An open belt drives a carriage; each belt end needs a block that grips it and can be drawn in to tension it. Datum: the block's outer face, mid-width, at the deck's underside; y inward, z up; mm.

- Belt: 15 wide, 3 mm round teeth facing down, pitch line at z -5.1, ending at y 37.5. Two 5 mm holes at y 19.5 and 28.5. Pull 285 N.
- Carriage notch: 34 wide, deck 9.5 thick, inner wall at y 15.5; leave 3.5 of draw. The wall has M4 threads at x ±12.5, z 6, and a sliding hole for a 5 mm pin at z 3.6.
- Rail channel below: 22 wide, floor at z -9.5.
- A clamp, 15.8 wide, has an upright 4 thick at the outer face, fixed by M3 at x ±4.5, z 6, and a tongue 3.2 thick on the belt's back, drawn down by M3 at the belt's holes.
- At most 39 long.
- 6,000 a year.

Ribs that match a belt's teeth are slow to mill but free in a die, so the block is cast in A380. The outer face, holes and threads are machined.

The head, 33.6 mm wide and 12 mm long, sits in the notch. From it a trough 20.8 mm wide runs under the deck to y 37.5, with 0.6 mm to spare on each side of the channel and 0.8 mm below. Nine ribs hold the belt, about 32 N each before friction.

The belt pulls 11.1 mm below the tension screws, which tips the block with 3.2 N m. A 5 mm pin, bonded into the bridge over the clamp's tongue, takes this. A press fit would strain the thin webs around it.

The trough's floor is only 2 mm thick, and a countersunk M3 head needs 1.8 mm. So 4.8 mm bosses stand round these screws, as high as the ribs, inside the holes in the belt. A window in the floor lets the lower die form the bridge's underside.

The part in CadQuery (millimetres):

```python
"""Belt anchor."""

import math
import cadquery as cq

M3 = 3
M4 = 4
CLEARANCE = {M3: 3.2, M4: 4.3}
COUNTERSINK_D = 6.8
LEAD_IN = 0.3
EDGE_R, SMALL_R = 1, 0.4
SHAFT_Z = 24.5
DRAFT_IN = 2
DRAFT_SHORT = 1.5
CAST_STOCK = 0.4
PULLEY_TEETH = 25
GROOVE_DEPTH = 1.28
BELT_PITCH = 3
BELT_LAND = 0.38
LEAD = PULLEY_TEETH * BELT_PITCH
PITCH_R = LEAD / (2 * math.pi)
DECK_Z = 41.5
DECK_T = 9.5
ANCHOR_W, ANCHOR_L = 33.6, 12
ANCHOR_SCREW_Z, TENSION_SCREW_X, CLAMP_SCREW_X = 6, 12.5, 4.5
TROUGH_W, TROUGH_L, TROUGH_H, TROUGH_TOP = 20.8, 37.5, 8.7, -0.5  # runs on under the deck, in the rail's channel
BELT_WAY_W, RIB_ROOT, RIB_TIP, TROUGH_ROOT_R = 16.8, 1.8, 0.7, 0.5
BELT_SCREW_YS = (19.5, 28.5)  # countersunk in the trough's floor; they draw the clamp's tongue down on the belt
BOSS_D = 4.8
PIN_Z = 3.6
PIN_SEAT_D = 5.02
CLAMP_T = 4
BELT_Z = SHAFT_Z + PITCH_R - DECK_Z
SIDES = (1, -1)


def rise(run, angle):
    return run * math.tan(math.radians(angle))


def clamp_back(z):
    """y of the face on which the clamp is screwed; it leans with the die's draft."""
    return CLAMP_T - rise(DECK_T - z, DRAFT_IN)


def anchor_block(width, length, height):
    """The head or, with a negative height, the trough, drafted away from the parting at z = 0 and with stock on the outer face."""
    stock = CAST_STOCK + rise(DECK_T, DRAFT_SHORT)
    outline = cq.Sketch().rect(width, length + stock).vertices().fillet(EDGE_R)
    block = (
        cq.Workplane("XY", origin=(0, (length - stock) / 2, 0))
        .placeSketch(outline)
        .extrude(abs(height), taper=DRAFT_SHORT)
        .faces(">Z")
        .edges()
        .fillet(SMALL_R)
    )
    return block if height > 0 else block.mirror("XY")


def anchor_window():
    """The lower die rises through the trough's floor here, and forms the underside of the bridge over the clamp's tongue."""
    start = clamp_back(TROUGH_TOP)
    flare = rise(TROUGH_H, DRAFT_IN)
    return (
        cq.Workplane("XY", origin=(0, (start + ANCHOR_L) / 2, TROUGH_TOP - TROUGH_H))
        .rect(BELT_WAY_W + 2 * flare, ANCHOR_L - start + 2 * flare)
        .workplane(offset=TROUGH_H)
        .rect(BELT_WAY_W, ANCHOR_L - start)
        .loft(ruled=True)
        .faces(">Z")
        .edges("|Y")
        .fillet(TROUGH_ROOT_R)
    )


def belt_way():
    """The room for clamp and belt end, before and behind the bridge. Ribs across its floor mesh with the belt's teeth."""
    land, top, near, far = BELT_Z - BELT_LAND, DECK_T + 1, -1, TROUGH_L + 1
    floor, root, tip = land - GROOVE_DEPTH, RIB_ROOT / 2, RIB_TIP / 2
    rib = [(root, floor), (tip, land), (-tip, land), (-root, floor)]
    ribs = [(TROUGH_L - k * BELT_PITCH + y, z) for k in range(1, math.ceil(TROUGH_L / BELT_PITCH)) for y, z in rib]
    bridge = [
        (clamp_back(top), top),
        (clamp_back(BELT_Z), BELT_Z),
        (ANCHOR_L + rise(TROUGH_TOP - BELT_Z, DRAFT_IN), BELT_Z),
        (ANCHOR_L, TROUGH_TOP),
        (ANCHOR_L, 0),
    ]
    way = (
        cq.Workplane("YZ")
        .polyline([(near, top), *bridge, (far, 0), (far, floor), *ribs, (near, floor)])
        .close()
        .extrude(BELT_WAY_W, both=True)
    )
    low, high = [BELT_WAY_W / 2 + rise(z - TROUGH_TOP, DRAFT_IN) for z in (floor, top)]
    across = (
        cq.Sketch()
        .polygon([(-low, floor), (low, floor), (high, top), (-high, top), (-low, floor)])
        .vertices("<Y")
        .fillet(TROUGH_ROOT_R)
    )
    return way.intersect(cq.Workplane("XZ").placeSketch(across).extrude(far, both=True))


def anchor_casting():
    # clear of the carriage's deck
    deck = (
        cq.Workplane("XY", origin=(0, ANCHOR_L, TROUGH_TOP))
        .box(2 * ANCHOR_W, TROUGH_L, DECK_T, centered=(True, False, False))
        .edges("|X")
        .fillet(TROUGH_ROOT_R)
    )
    # fillets under the head
    half, r = TROUGH_W / 2, TROUGH_ROOT_R
    mid = r * math.sqrt(0.5)
    fillets = (
        cq.Workplane("XZ")
        .moveTo(-half - r, 0)
        .lineTo(half + r, 0)
        .threePointArc((half + r - mid, mid - r), (half, -r))
        .lineTo(-half, -r)
        .threePointArc((-half - r + mid, mid - r), (-half - r, 0))
        .close()
        .extrude(-ANCHOR_L)
    )
    # bosses for the belt screws
    boss_h = 2 * GROOVE_DEPTH
    bosses = (
        cq.Workplane("XY", origin=(0, 0, BELT_Z - BELT_LAND - boss_h))
        .pushPoints([(0, y) for y in BELT_SCREW_YS])
        .circle(BOSS_D / 2 + rise(boss_h, DRAFT_IN))
        .extrude(boss_h, taper=DRAFT_IN)
    )
    return (
        anchor_block(TROUGH_W, TROUGH_L, -TROUGH_H)
        .cut(deck)
        .union(fillets)
        .union(anchor_block(ANCHOR_W, ANCHOR_L, DECK_T))
        .cut(belt_way())
        .cut(anchor_window())
        .union(bosses)
    )


# the outer face is machined to y = 0
anchor = anchor_casting().cut(cq.Workplane("XZ").rect(2 * ANCHOR_W, 2 * ANCHOR_W).extrude(ANCHOR_W))

anchor = (
    anchor.copyWorkplane(cq.Workplane("XZ"))
    .pushPoints([(i * TENSION_SCREW_X, ANCHOR_SCREW_Z) for i in SIDES])
    .cskHole(CLEARANCE[M4], CLEARANCE[M4] + 2 * LEAD_IN, 90)
    .pushPoints([(i * CLAMP_SCREW_X, ANCHOR_SCREW_Z) for i in SIDES])
    .hole(M3)
)

# the pin's seat, spot-faced where the leaning face stands proud
anchor = (
    anchor.copyWorkplane(cq.Workplane("XZ", origin=(0, clamp_back(PIN_Z), PIN_Z)))
    .pushPoints([(0, 0)])
    .circle(PIN_SEAT_D / 2 + LEAD_IN)
    .cutBlind(clamp_back(PIN_Z))
    .pushPoints([(0, 0)])
    .cskHole(PIN_SEAT_D, PIN_SEAT_D + 2 * LEAD_IN, 90)
)

anchor = (
    anchor.copyWorkplane(cq.Workplane("YX", origin=(0, 0, -TROUGH_H)))
    .pushPoints([(y, 0) for y in BELT_SCREW_YS])
    .cskHole(CLEARANCE[M3], COUNTERSINK_D, 90)
)

result = anchor
```
